- Back-of-hand half of a toy astronaut's closed right fist. The child turns the fist on the forearm, all the way round, and it stays where it is left.
- Datum: the wrist axis and the forearm's end plane. The seam with the palm half contains the axis.
- Forearm: an end plate 1.6 thick with a 6.2 bore; then a free space up to 3.6; then a second plate from 3.6 to 6.4, with a seat for a 6 x 1.5 friction ring centred at 4.5.
- Palm half: a screw boss square to the seam, 9 below the end plane and 4 from the axis, away from the thumb. It has a 5.0 socket, 1 deep, and takes a 2.3 x 8 tapping screw, whose head seats 2.6 from the seam.
- Load: hand turning against the ring.
- Dry indoor use; 200,000 a year.

Splitting the fist along the wrist axis lets each half carry half of the wrist peg, so no separate pivot is needed. ABS suits the visible skin and takes a tapping screw.

The peg is 6 across, with a 10.9 flange from 1.8 to 3.4. The flange lies between the forearm's two plates with 0.2 to spare at each face, and cannot pull out through the 6.2 bore. There is no stop corner, so it turns endlessly. A 3 mm bore hollows the peg.

A 4.8 post with a pilot hole reaches 1 past the seam into the palm's socket and locates the halves. The hand is hollowed behind the knuckles. Four curled fingers, 5.8 apart, form the knuckles, and a raised plate covers the back of the hand. The hollow follows the skin about 1.6 beneath it in both places: to 11.4 from the seam under a plate that rises to 13, and in waves to 23.9 below the end plane under knuckles that reach 25.5. A plain hollow that stops at 8.7 and 21.2 would leave both walls up to 4.3 thick beside walls of 1.6, and they would cool slowly and show sink marks. A 5 mm hole opens on the seam at the thumb side.

The model, in CadQuery:

```python
"""Right fist back."""

import math
import cadquery as cq

WALL = 1.6
SKIN_DRAFT = 1.5
DRAFT = 0.7
SEAM = 0.04  # each half ends this short of the middle, so that the bosses close first
PLAY = 0.2
REACH = 36  # bosses and ribs are drawn this long and end in the wall
PILOT_R = 0.9
POST_R, SPIGOT = 2.4, 1
FLANGE, PEG_WALL = 2.5, 1.5
FLANGE_AT = (1.8, 3.4)
RING_PLATE = (3.6, 6.4)
WRIST_PEG_R = 3
PALM = [(-21, -9.5, 10.5, -5, 5.5, 0.85, 0.85), (-17, -12.4, 12.6, -7.5, 9.5, 0.9, 0.9), (-10, -12.8, 13, -9, 11.3, 0.85, 0.85),
        (-4, -11.5, 11.8, -9.5, 10.6, 0.75, 0.75), (2, -9, 9, -8, 8.5, 0.65, 0.65)]
FINGERS, FINGER_W = [(-8.7, 24.5), (-2.9, 25.5), (2.9, 24.8), (8.7, 23.2)], 7.2  # y and length
THUMB = [(-13, -14.5, -9, -9, 1.5, 0.6, 0.6), (-9, -16.2, -6, -12.2, 3.5, 0.65, 0.65), (-5, -15, -5, -11.5, 4, 0.65, 0.65),
         (-1.5, -11, -6, -7.5, 2, 0.6, 0.6)]
THUMB_TIP = [(-14.5, -12, -8, -9, 1, 0.7, 0.7), (-11.5, -14.5, -6.5, -13.6, 1, 0.85, 0.85), (-5, -16, -8.5, -14.2, 1, 0.85, 0.85),
             (-1, -15.5, -10, -12.6, 1, 0.8, 0.8), (1, -14.5, -11.5, -7, 1, 0.7, 0.7)]
HAND_PLATE = [(-18.5, -8.5, 8.5, -1, 10.2, 0.9, 0.9), (-15, -10.4, 10.4, -1, 12.6, 0.95, 0.95), (-8, -10.4, 10.4, -1, 13, 0.95, 0.95),
              (-2, -8, 8, -1, 11.4, 0.9, 0.9)]
FIST_ROOM = [(-23, -8.5, 8.7, -3, 3, 0.85, 0.85), (-19, -9.8, 10, -7.4, 7.6, 0.9, 0.9), (-10, -11.3, 11, -7.4, 9.9, 0.85, 0.85),
             (-1, -8.6, 8.4, -6.8, 8.2, 0.7, 0.7)]
# The room under the knuckles: y, and its reach along z and from the seam; it waves with the fingers
KNUCKLE_ROOM = [(-10.8, -21.6, 8), (-8.7, -22.9, 9.2), (-6.1, -22, 7.8), (-2.9, -23.9, 9.2), (0.1, -22.2, 7.8), (2.9, -23.2, 9.2),
                (6.3, -20.9, 7.8), (8.7, -21.6, 9.2), (10.8, -20.3, 8)]
GRIP_Z, GRIP_R, FIST_SCREW = -15.5, 2.5, (4, -9)


def slope(degrees):
    return math.tan(math.radians(degrees))


def point(axes, *values):
    return cq.Vector(*(values[axes.index(a)] for a in "xyz"))


def wedge(centre, width, height, draft=DRAFT, grow=0):
    """A rectangle extruded to both sides of the parting plane, with draft on each."""
    width, height, narrowing = width + 2 * grow, height + 2 * grow, 2 * REACH * slope(draft)
    return (
        cq.Workplane("YZ", origin=(-REACH, *centre))
        .rect(width - narrowing, height - narrowing)
        .workplane(offset=REACH)
        .rect(width, height)
        .workplane(offset=REACH)
        .rect(width - narrowing, height - narrowing)
        .loft(ruled=True)
    )


def layer(low, high):
    """All between two heights, with draft on both faces."""
    return wedge((0, (low + high) / 2), 160, high - low)


def section(axes, station, u0, u1, v0, v1, k0, k1, crown):
    """Two smooth arches that meet in the parting plane and lean away from it by the draft."""
    top, edges = u0 + (u1 - u0) * crown, []
    for high in (v0, v1):
        a, b = u0 + slope(SKIN_DRAFT) * k0 * abs(high), u1 - slope(SKIN_DRAFT) * k1 * abs(high)
        poles = [(u0, 0), (a, k0 * high), (top + k0 * (a - top), high), (top + k1 * (b - top), high), (b, k1 * high), (u1, 0)]
        p = [point(axes, station, *pole) for pole in poles[::1 if high > 0 else -1]]
        edges.append(
            cq.Edge.makeSpline(
                [p[0], (p[2] + p[3]) * 0.5, p[5]],
                tangents=[(p[1] - p[0]) * 6, (p[3] - p[2]) * 3, (p[5] - p[4]) * 6],
                parameters=[0, 0.5, 1],
                scale=False,
            )
        )
    return cq.Wire.assembleEdges(edges)


def even(rows, count):
    """Rows at even steps, on curves that pass through the given ones and never overshoot them."""
    steps = [math.hypot(b[0] - a[0], max(abs(v - u) for u, v in zip(a[1:5], b[1:5]))) for a, b in zip(rows, rows[1:])]
    rates = [[(v - u) / h for u, v in zip(a, b)] for a, b, h in zip(rows, rows[1:], steps)]
    slopes = [rates[0], *([2 * p * q / (p + q) if p * q > 0 else 0 for p, q in zip(a, b)] for a, b in zip(rates, rates[1:])), rates[-1]]
    out = []
    for i in range(count):
        s, k = i * sum(steps) / (count - 1), 0
        while k < len(steps) - 1 and s > steps[k]:
            s, k = s - steps[k], k + 1
        t, h = s / steps[k], steps[k]
        out.append([(1 + 2 * t) * (1 - t) ** 2 * a + t * (1 - t) ** 2 * h * p + t * t * (3 - 2 * t) * b + t * t * (t - 1) * h * q
                    for a, b, p, q in zip(rows[k], rows[k + 1], slopes[k], slopes[k + 1])])
    return out


def sculpt(axes, rows, inset=0, count=14):
    """A smooth solid through rows. With inset it is the room that a ball of that radius leaves inside."""
    rows = [(*r, 0.5)[:8] for r in rows]
    if inset:
        fine = even(rows, 600)
        rows = []
        for row in even([r for r in fine if fine[0][0] + inset <= r[0] <= fine[-1][0] - inset], 40):
            near = [(r, math.sqrt(inset ** 2 - (r[0] - row[0]) ** 2)) for r in fine if abs(r[0] - row[0]) < inset]
            rows.append([row[0], *(s * max(s * r[i] + d for r, d in near) for i, s in zip(range(1, 5), (1, -1, 1, -1))), *row[5:]])
    return cq.Workplane(obj=cq.Solid.makeLoft([section(axes, *r) for r in even(rows, count)]))


def united(*parts):
    return cq.Workplane().newObject([part.val() for part in parts]).combine()


def swivel_peg(radius, start=-1.2, end=RING_PLATE[1] + PLAY):
    """A flanged peg along z that carries a friction ring."""
    under, over = FLANGE_AT
    flange = (
        cq.Workplane("XY", origin=(0, 0, under - 1))
        .circle(radius + FLANGE - 0.05)
        .extrude(over - under + 2)
        .intersect(layer(under, over))
    )
    return (
        cq.Workplane("XZ")
        .polyline([(0, start - 0.1), (radius, start), (radius, end - 0.4), (radius - 0.4, end), (0, end + 0.2)])
        .close()
        .revolve(360, (0, 0), (0, 1))
        .union(flange)
    )


def finger(y, length):
    """A curled finger, lofted across its width."""
    rows = [(y + k * FINGER_W / 2, -length + d, -10.5 - d, -11 + d, 10.8 - d, 0.78, 0.7)
            for k, d in ((-1, 2.6), (-0.65, 0.7), (0, 0), (0.65, 0.7), (1, 2.6))]
    return sculpt("yzx", rows, 0, 7)


# Skin
fingers = united(*(finger(*f) for f in FINGERS)).intersect(wedge((0, -18), 24.2, 30, 3))
thumb = sculpt("zyx", THUMB, 0, 9), sculpt("yzx", THUMB_TIP, 0, 9)
plate = sculpt("zyx", HAND_PLATE, 0, 7).intersect(wedge((0, -10.3), 30, 15.6, 3))
palm = sculpt("zyx", PALM).intersect(layer(-20.5, -PLAY))
outside = united(palm, fingers, *thumb, plate, swivel_peg(WRIST_PEG_R))

# Room
room = (
    sculpt("zyx", FIST_ROOM, 0, 10)
    .intersect(layer(-21.2, -PLAY - WALL))
    .intersect(cq.Workplane("YZ", origin=(-20, 0, -10)).rect(40, 40).extrude(28.7))
)
# Under knuckles and plate the room follows the skin, so that no thick wall sinks
knuckles = sculpt("yzx", [(y, z, -12, -1, x, 0.78, 0.7) for y, z, x in KNUCKLE_ROOM], 0, 26)
under_plate = sculpt("zyx", [(*r[:3], -3, *r[4:]) for r in HAND_PLATE], WALL, 7)  # from -3, so that the inset room still spans the seam
room = united(
    room,
    knuckles.intersect(wedge((0, -18), 24.2, 30, 3, -WALL)),
    under_plate.intersect(wedge((0, -10.3), 30, 15.6, 3, -WALL)),
)

# A boss with the pilot hole of a tapping screw
tip = -SPIGOT
sight = cq.Edge.makeLine(cq.Vector(0, *FIST_SCREW), cq.Vector(REACH, *FIST_SCREW))
floor = min(max(v.X for v in sight.intersect(room.val()).Vertices()) + 0.3, tip + 13)
post = (
    cq.Workplane("XY", origin=(0, *FIST_SCREW))
    .polyline([(tip, 0), (tip, POST_R), (REACH, POST_R + (REACH - tip) * slope(DRAFT)), (REACH, 0)])
    .close()
    .revolve(360, (0, 0), (1, 0))
)
mouth, narrowest = tip - 0.5, PILOT_R + 0.04 - (floor - tip) * slope(0.6)
pilot = (
    cq.Workplane("XY", origin=(0, *FIST_SCREW))
    .polyline([(mouth, 0), (mouth, PILOT_R + 0.8), (tip + 0.3, PILOT_R + 0.04), (floor, narrowest), (floor, 0)])
    .close()
    .revolve(360, (0, 0), (1, 0))
)

peg_bore = cq.Workplane("XY", origin=(0, 0, -5)).circle(WRIST_PEG_R - PEG_WALL).extrude(RING_PLATE[1] + 6.5)
grip = (
    cq.Workplane("XY", origin=(0, 0, GRIP_Z))
    .polyline([(0, -8), (GRIP_R, -8), (GRIP_R + 10 * slope(4), -18), (0, -18)])
    .close()
    .revolve(360, (0, 0), (0, 1))
)

# The room and all that lies beyond the rim, less the boss
hollow = cq.Workplane("YZ", origin=(SEAM, 0, 0)).rect(400, 400).extrude(-100).union(room).cut(post)

piece = outside.cut(hollow).cut(pilot).cut(peg_bore).cut(grip)

result = piece.mirror("YZ")
```
